A drone's battery rides in the nose on a flat support that also carries a small pressure sensor. Distances are in mm, aft from the nose tip and out from the centre line.

- Battery: 1.9 kg, 158 × 88 on its base, centred at 189.
- Sensor: 16 × 20, centred at 92.
- Two bearers at 128 and 232 hold the support up; each has two 3.5 pegs, 18 either side of centre and 2.5 high.
- Two straps, 20 wide and 1.2 thick, pass round battery and support at 166 and 208.
- Webs stand at 106 to 109, from 33 off centre outward.
- The bay is 58 wide at 82, and 100 wide from 148 on.
- Landing at 3 g: 56 N downward.
- Cooling air rises from below.
- 60 needed a year.

A flat part with holes calls for sheet, and laser-cut birch plywood is light, cheap and takes adhesive well. It is 3 mm thick.

Take the 56 N as spread between bearers 104 mm apart: the bending moment is 0.73 N m. The narrowest section keeps 52 mm of width, or 78 mm³ of section modulus, so the stress is about 9 MPa. Birch plywood stands several times that along its face grain. Across it, three-ply has little more than its 1 mm core to carry the bending, and stands only about 11 MPa. So the tray must be cut with the face grain running fore and aft, from bearer to bearer.

The plan is 92 mm wide under most of the battery and tapers to 36 mm in front. At the webs it is still about 3 mm clear of them, and there is room for the sensor ahead. Notches 2 mm deep let the straps lie flat against the battery's sides and keep them from sliding. Two long slots, 76 × 18 mm, let cooling air reach the battery and save weight. Four 4 mm holes drop over the pegs, which place the tray while it is bonded.

The part in FreeCAD (millimetres):

```python
"""Battery tray."""

import FreeCAD as App
import Part
from FreeCAD import Vector

BATTERY = (158, 88, 66)
BATTERY_TRAY_X = (82, 148, 262)
BATTERY_TRAY_W = (36, 92)
TRAY_T = 3
BEARER_X, PEG_Y, PEG_D = (128, 232), 18, 4
STRAP_X = (166, 208)
STRAP_W = 20
SIDES = (1, -1)  # starboard, port


def slot(x, y, length, width):
    """A slot along x, centred on x, y, as thick as the tray."""
    r = width / 2
    a, b = x - length / 2 + r, x + length / 2 - r
    edges = [
        Part.LineSegment(Vector(a, y - r, 0), Vector(b, y - r, 0)).toShape(),
        Part.Arc(Vector(b, y - r, 0), Vector(b + r, y, 0), Vector(b, y + r, 0)).toShape(),
        Part.LineSegment(Vector(b, y + r, 0), Vector(a, y + r, 0)).toShape(),
        Part.Arc(Vector(a, y + r, 0), Vector(a - r, y, 0), Vector(a, y - r, 0)).toShape(),
    ]
    return Part.Face(Part.Wire(edges)).extrude(Vector(0, 0, TRAY_T))


x0, x1, x2 = BATTERY_TRAY_X
front, half = (wide / 2 for wide in BATTERY_TRAY_W)
points = [(x0, -front), (x1, -half), (x2, -half), (x2, half), (x1, half), (x0, front)]
plan = Part.makePolygon([Vector(x, y, 0) for x, y in points + points[:1]])
tray = Part.Face(plan).extrude(Vector(0, 0, TRAY_T))
tray = tray.makeFillet(5, [e for e in tray.Edges if e.BoundBox.ZLength > TRAY_T / 2])

cuts = []
notch_l, notch_w = STRAP_W + 1, 2 * half - BATTERY[1]
for side in SIDES:
    for x in STRAP_X:  # the straps lie in these
        corner = Vector(x - notch_l / 2, side * half - notch_w / 2, 0)
        cuts.append(Part.makeBox(notch_l, notch_w, TRAY_T, corner))
    for x in BEARER_X:
        cuts.append(Part.makeCylinder(PEG_D / 2, TRAY_T, Vector(x, side * PEG_Y, 0)))
    cuts.append(slot(sum(BEARER_X) / 2, side * 32 / 2, 76, 18))

result = tray.cut(cuts)
Part.show(result)
```
